For a small walking toy, a left rear leg that a link rocks and that in turn wags the tail. Heights and lengths are from the hip axle, sideways sizes from the toy's middle plane.

- Trunnion: 5.6 mm; the leg has 19.6 to 24.0 mm, between an 8 mm spacer and an 8 mm screw flange.
- Link: steel, 1.2 mm thick, lying from 18.4 to 19.6 mm, with a 4.8 mm eye 11 mm above the axle. It pushes and pulls with about 16 N, more near dead centre. The chassis wall is at 16.4 mm.
- Tail: a 2.4 mm pin crosses the leg's plane 16 mm ahead of the axle and 20 mm above it. The leg must carry it to and fro along a line that rises to the rear at 52°; the pin tilts up to 22° as it goes.
- Swing: 16° each way, 2.25 times a second.
- Floor 41 mm below the axle, less a 1 mm cloth sole.
- A child pushes the sole sideways with 15 N.
- Indoors; 200,000 a year.

Three jobs meet at the hip: turning on the trunnion, taking the link and driving the tail. One ABS moulding does them all, parted at its inner face.

The link's post is 4.6 mm across and points inward, 2.8 mm long. The link is then shut in between leg and chassis and needs no fastener, and the post still clears the wall by 0.6 mm. It is cored 2 mm, so it doesn't sink.

A flat arm reaches forward and up to the tail's pin. Its slot is 3.5 mm wide, because a 2.4 mm pin tilted 22° through a 2 mm plate takes up 3.4 mm.

Shin and paw are a hollow shell with 1.8 mm walls, 40 mm down from the axle. The hip plate is 4 mm thick at the 5.8 mm pivot hole, and ribs along its edges bring it to 6.4 mm. The side push gives 600 N mm there and about 21 MPa.

The part in CadQuery (millimetres):

```python
"""Left rear leg, in side view. From the hip axle, X runs to the rear and Y up; Z runs outward from the leg's inner face, which lies 19.8 from the toy's middle plane."""

import math
import cadquery as cq

SHELL_WALL = 1.8
DRAFT = 1
RIB_DRAFT = 0.6
LEAD_IN = 0.3
PLAY = 0.2  # by which the pivot hole is wider than the trunnion
BOSS_D = 4.6
FLANGE_D = 8
CRANK = cq.Vector(0, 42)
AXLE = CRANK + cq.Vector(76, 0)
TAIL = cq.Vector(60, 62)
TRUNNION_D = 5.6
LEG_T = 2
HUB_T = 4
REAR_LEG = 40
REAR_SHIN = [(-7, -7), (-4, -28), (-8, -32), (-8, -REAR_LEG), (9, -REAR_LEG), (8, -24), (6, -7)]
SHIN_DEEP, SHIN_R = 12, 3.5
HIP_W, HIP_RIB, HIP_RIB_H, HIP_ROOT = 12.2, 1.7, 6.4, -12
POST, POST_L, POST_CORE = 11, 2.8, 2  # the link runs from the crank pin to a post so far above the axle
SLOT_W = 3.5


def polar(radius, angle):
    return cq.Vector(radius * math.cos(math.radians(angle)), radius * math.sin(math.radians(angle)))


def heading(v):
    return math.degrees(math.atan2(v.y, v.x))


HORN = heading(TAIL - AXLE)  # the slotted arm on the left rear leg


def rounded(points, radius):
    outline = cq.Wire.makePolygon([cq.Vector(*p) for p in points], close=True)
    return outline.fillet2D(radius, outline.Vertices())


def bar(a, b, width):
    """A round-ended bar from a to b."""
    middle, span = (a + b) * 0.5, b - a
    return cq.Workplane("XY", origin=middle.toTuple()).slot2D(span.Length + width, width, heading(span))


def bore(d, depth):
    """A hole with a lead-in at its mouth."""
    section = [(0, 0), (d / 2 + LEAD_IN, 0), (d / 2, LEAD_IN), (d / 2, depth), (0, depth)]
    return cq.Workplane("XZ").polyline(section).close().revolve(360, (0, 0, 0), (0, 1, 0))


def shin(points, inset):
    outline = rounded(points, SHIN_R + 0.8)
    if inset:
        outline = outline.offset2D(-inset)[0]
    return (
        cq.Workplane("XY")
        .add(outline)
        .toPending()
        .extrude(SHIN_DEEP - inset, taper=DRAFT)
        .faces(">Z")
        .edges()
        .fillet(SHIN_R - inset)
    )


def hip_ribs(width, top):
    """Along both edges of the hip plate, from the shin to above the pivot, where they slope down to the plate."""
    ribs = (
        cq.Workplane("XY", origin=(0, (HIP_ROOT + top) / 2, LEG_T))
        .pushPoints([(-(width - HIP_RIB) / 2, 0), ((width - HIP_RIB) / 2, 0)])
        .rect(HIP_RIB, top - HIP_ROOT)
        .extrude(HIP_RIB_H - LEG_T, taper=RIB_DRAFT)
    )
    slope = (
        cq.Workplane("YZ")
        .polyline([(0, HIP_RIB_H + 0.5), (2 * top, 2 * LEG_T - HIP_RIB_H + 0.5), (2 * top, HIP_RIB_H + 0.5)])
        .close()
        .extrude(width, both=True)
    )
    return ribs.cut(slope)


def slot(a, b, width):
    """Through a hip plate, with a lead-in at its inner face."""
    lead_in = bar(a, b, width + 2 * LEAD_IN).extrude(2 * LEAD_IN, taper=45)
    return bar(a, b, width).extrude(HUB_T).union(lead_in)


def post_core():
    length = POST_L + LEG_T
    return cq.Workplane(
        obj=cq.Solid.makeCone(
            POST_CORE / 2,
            POST_CORE / 2 + length * math.tan(math.radians(DRAFT)),
            length,
            cq.Vector(0, POST, -POST_L),
            cq.Vector(0, 0, 1),
        )
    )


top = POST - 2
half = FLANGE_D / 2 + 0.3
plate = bar(cq.Vector(0, HIP_ROOT), cq.Vector(0, top), HIP_W).extrude(LEG_T)
hub = (
    cq.Workplane("XY", origin=(0, 0, LEG_T))
    .rect(2 * (half + 1), 2 * half)
    .extrude(HUB_T - LEG_T, taper=DRAFT)
)

# the slotted arm that wags the tail
reach = (TAIL - AXLE).Length
arm = bar(cq.Vector(0, 0), polar(reach + 3, HORN), SLOT_W + 4).extrude(LEG_T)
opening = slot(polar(reach - 2, HORN), polar(reach + 3, HORN), SLOT_W)

# a pivot with a lead-in at its end
post = (
    cq.Workplane("XY", origin=(0, POST, 0))
    .circle(BOSS_D / 2)
    .extrude(-POST_L)
    .faces("<Z")
    .edges()
    .chamfer(LEAD_IN)
)

# a hollow shin and paw under a ribbed hip plate, which is thicker at its pivot
result = (
    shin(REAR_SHIN, 0)
    .union(plate)
    .union(arm)
    .union(hub)
    .union(hip_ribs(HIP_W, top))
    .union(post)
    .cut(shin(REAR_SHIN, SHELL_WALL))
    .cut(bore(TRUNNION_D + PLAY, HUB_T))
    .cut(post_core())
    .cut(opening)
)
```
